Three of these nuts, turned by hand, squeeze the gasket between a filter funnel and its glass receiver.

- **Screw:** fixed upright M5 stud, stainless steel. It stands 15.5 mm above the face that the nut presses on.
- **Face:** flat phenolic ring, with a 5.7 mm hole round the stud.
- **Tightening:** with the fingers to 0.4 N m, which gives about 400 N along the stud. Without a tool, and without harm to the thread when this is repeated.
- **Room:** 24 mm across and 20 mm high, centred on the stud. The underside of the funnel lies above.
- **Removal:** the stud can be lowered by 16 mm, and the nut then has to come away sideways.
- **Surroundings:** 5 to 80 °C, splashes of water, wiping with ethanol.
- **Number:** 1,500 a year.

Fingers need a large grip, while the stud needs a strong small thread. The nut is therefore a phenolic body moulded round a standard M5 steel nut. A thread in the brittle phenolic itself could chip with use.

**Grip.** The body is 16 mm across, so 0.4 N m takes 0.4 / 0.016 = 25 N at each of two fingertips. Its 28 shallow flutes keep them from slipping.

**Height, 15 mm.** This gives the fingers a hold and stays within the 20 mm of room. Once unscrewed, the nut rests on the ring while the stud drops out of it, and then comes away sideways. The hole runs right through, because the stud's tip stands 0.5 mm above the top.

**Steel nut.** It sits 7 mm above the base, so the pull presses it onto solid phenolic: 400 N on about 32 mm², or 13 MPa. Its hexagon cannot turn, and about 2.8 mm of material remains outside its corners.

Compression moulding suits phenolic, which does not soften at 80 °C. Two pins form the hole and hold the steel nut between them. The outside and the flutes have 1° of draft.

The model, in build123d:

```python
"""Thumb nut."""

from math import radians, tan
from build123d import *

DRAFT = 1
THUMB_D, THUMB_H = 16, 15
THUMB_NUT_Z = 7
M5_CLEAR = 5.5
FLIP = Rot(X=180)
BASE = (Align.CENTER, Align.CENTER, Align.MIN)


def section(profile):
    with BuildSketch() as sketch:
        with BuildLine():
            for a, b in zip(profile, profile[1:] + profile[:1]):
                ThreePointArc(a[:2], b[2:], b[:2]) if len(b) == 4 else Line(a[:2], b[:2])
        make_face()
        for r, z, radius in (p for p in profile if len(p) == 3):
            fillet(sketch.vertices().sort_by_distance((r, z))[0], radius)
    return sketch.sketch


def turned(profile):
    with BuildPart() as part:
        with BuildSketch(Plane.XZ):
            add(section(profile))
        revolve(axis=Axis.Z)
    return part.part


def to_axis(profile):
    return [(0, profile[0][1]), *profile, (0, profile[-1][1])]


def cored(d, height):
    """A bolt hole with draft, narrowest at z = 0."""
    return turned(to_axis([(d / 2, 0), (d / 2 + height * tan(radians(DRAFT)), height)]))


def fluted(d, height, flutes, flute_r):
    """A moulded grip whose flutes follow its draft."""
    lean = height * tan(radians(DRAFT))
    with BuildPart() as part:
        add(turned(to_axis([(d / 2, 0), (d / 2 - lean, height - 0.8), (d / 2 - lean - 0.8, height)])))
        with PolarLocations(d / 2, flutes, 180 / flutes):
            Cone(flute_r, flute_r + 1.2 * lean, height, align=BASE, mode=Mode.SUBTRACT)
    return part.part


THUMB_PIN = Pos(Z=THUMB_NUT_Z) * FLIP
HEXAGON = {4: (7, 3.2, 2.8), 5: (8, 4.7, 3.5)}  # across flats, nut, bolt head


def hexagon(flats, height):
    with BuildPart() as part:
        with BuildSketch():
            RegularPolygon(flats / 2, 6, major_radius=False)
        extrude(amount=height)
    return part.part


def make_nut(d, height=None):
    with BuildPart() as part:
        add(hexagon(HEXAGON[d][0], height or HEXAGON[d][1]))
        Hole(d / 2)
    return part.part


with BuildPart() as part:
    add(fluted(THUMB_D, THUMB_H, 28, 0.35))
    with Locations((0, 0, THUMB_NUT_Z)):
        add(make_nut(5), mode=Mode.SUBTRACT)  # ISO 4032 M5, moulded in
    with Locations(THUMB_PIN, THUMB_PIN * FLIP):
        add(cored(M5_CLEAR, THUMB_H), mode=Mode.SUBTRACT)

result = part.part
```
